Housing for an electric carrier's wheel motor, 80 a year. Depths count outward from the axle's mounting face; x points toward mid-wheelbase.

- The spindle's 154 mm flange clamps it to that face, 8 mm out: 60 mm spigot, four M12 at x ±55, y ±36. Two countersunk M6 at y ±60 hold it to the spindle beforehand.
- Stator: 274 mm, bonded in, depth 14 to 60; windings, 263 mm across, from 9 to 65.
- Cover: closes it at depth 66, with a 274 mm spigot and sixteen M5 on 284 mm, the first at 11.25° from x.
- Threads in the back: M25 x 1.5 at x 122; M12 x 1.5 at radius 87, at 0° and -25°. Inside, a sensor at radius 89, 25°, on two M3, 30 mm apart.
- Brake pipes pass 151 mm from the axis.
- Torque 1,000 N m. It must shed the motor's heat, in mud and spray.

Heat, sealing and a large bore point to an aluminium cup. Turned from solid it would start as a 12 kg slug and lose about four fifths of it, so at 80 a year I have it sand cast in A356 and turn only the working faces.

The cup is 294 mm across, which clears the brake pipes. Its back is 8 mm thick, as the spindle's flange requires. The stator's seat is bored to 274.08 mm for a thin bond line and ends in a ledge at depth 14, which sets the stator's place. Below the ledge the bore is 271 mm and leaves the windings free.

Five turned grooves, 5 mm wide and 6 mm deep, add 53,000 mm² to a rim of 61,000. They leave 4 mm of wall over the stator, and stop short of the cover's screw holes. Those and the sensor's holes are blind, so water finds no way in through them. The outside is painted.

The model, in FreeCAD:

```python
"""Stator carrier. The motor's finned housing; the stator is bonded in it.

z runs outward along the axle; the axle's mounting face, depth 0 in the brief, lies at z = -95.
"""

import math
import FreeCAD as App
import Part
from FreeCAD import Vector


def sin(degrees):
    return math.sin(math.radians(degrees))


def cos(degrees):
    return math.cos(math.radians(degrees))


MOUNT_A = -95
CARRIER_A = -87
CARRIER_D, CARRIER_END, GROOVE_FROM, GROOVE_PITCH, GROOVES, GROOVE_WIDE, FIN_HIGH = 294, -29, -89, 9, 5, 5, 6
STATOR_D = 274
STACK_FROM = -81
COVER_CIRCLE = 284
COVER_SCREWS = 16
SPINDLE_PILOT_D = 60
MOUNT_HOLES, FLANGE_KEEPERS = [(x * 55, y * 36) for x in (1, -1) for y in (1, -1)], [(0, 60), (0, -60)]
PHASE_R = 122
LEAD_R = 87
HEAD_R = 89
HEAD_ANGLE = 25
HEAD_EAR_Y = 15


def broken(profile):
    """A half section's corners (r, z); a third number chamfers that corner."""
    corners = []
    for before, here, after in zip([profile[-1], *profile], profile, [*profile[1:], profile[0]]):
        if len(here) == 2:
            corners.append(here)
            continue
        for other in (before, after):
            share = here[2] / math.dist(here[:2], other[:2])
            corners.append((here[0] + (other[0] - here[0]) * share, here[1] + (other[1] - here[1]) * share))
    return corners


def half_section(profile):
    points = [Vector(r, 0, z) for r, z in broken(profile)]
    return Part.Face(Part.makePolygon(points + points[:1]))


def ring(bore, outside, high, z):
    base = Vector(0, 0, z)
    return Part.makeCylinder(outside / 2, high, base).cut(Part.makeCylinder(bore / 2, high, base))


def drill(radius, depth, x, y, top):
    return Part.makeCylinder(radius, depth, Vector(x, y, top - depth))


def through(radius, x, y):
    """A hole through the carrier's web."""
    return drill(radius, CARRIER_A - MOUNT_A + 2, x, y, CARRIER_A + 1)


def circle_of(diameter, count, phase=0):
    return [(diameter / 2 * cos(phase + 360 * k / count), diameter / 2 * sin(phase + 360 * k / count)) for k in range(count)]


COVER_HOLES = circle_of(COVER_CIRCLE, COVER_SCREWS, 180 / COVER_SCREWS)
VENT_AT = (LEAD_R * cos(HEAD_ANGLE), -LEAD_R * sin(HEAD_ANGLE))
HEAD_HOLES = [(HEAD_R * cos(HEAD_ANGLE) - way * HEAD_EAR_Y * sin(HEAD_ANGLE),
               HEAD_R * sin(HEAD_ANGLE) + way * HEAD_EAR_Y * cos(HEAD_ANGLE)) for way in (1, -1)]
STATOR_SEAT_R, HEAD_TAPPED, COVER_TAPPED = STATOR_D / 2 + 0.04, 4.8, 13
CARRIER = [(SPINDLE_PILOT_D / 2, MOUNT_A, 0.5), (CARRIER_D / 2, MOUNT_A, 1.5), (CARRIER_D / 2, CARRIER_END, 0.5), (STATOR_SEAT_R, CARRIER_END, 0.8), (STATOR_SEAT_R, STACK_FROM),
           (STATOR_D / 2 - 1.5, STACK_FROM), (STATOR_D / 2 - 1.5, CARRIER_A), (SPINDLE_PILOT_D / 2, CARRIER_A, 0.5)]
FIN_GROOVES = [GROOVE_FROM + k * GROOVE_PITCH for k in range(GROOVES)]

carrier = half_section(CARRIER).revolve(Vector(0, 0, 0), Vector(0, 0, 1), 360)
for z in FIN_GROOVES:
    carrier = carrier.cut(ring(CARRIER_D - 2 * FIN_HIGH, CARRIER_D + 2, GROOVE_WIDE, z))

holes = [through(6.75, x, y) for x, y in MOUNT_HOLES]
for x, y in FLANGE_KEEPERS:
    # ISO 10642 M6
    holes.append(through(3.3, x, y))
    holes.append(Part.makeCone(6.75, 3.3, 6.75 - 3.3, Vector(x, y, MOUNT_A)))
holes.append(through(12.5, PHASE_R, 0))  # M25 x 1.5: the stator's leads pass straight into the socket's box
for x, y in ((LEAD_R, 0), VENT_AT):
    holes.append(through(6, x, y))  # M12 x 1.5
for x, y in HEAD_HOLES:
    holes.append(drill(1.5, HEAD_TAPPED, x, y, CARRIER_A))
    holes.append(drill(1.25, HEAD_TAPPED + 1, x, y, CARRIER_A))
for x, y in COVER_HOLES:
    holes.append(drill(2.5, COVER_TAPPED, x, y, CARRIER_END))
    holes.append(drill(2.1, COVER_TAPPED + 2, x, y, CARRIER_END))
for hole in holes:
    carrier = carrier.cut(hole)

result = carrier.removeSplitter()
Part.show(result)
```
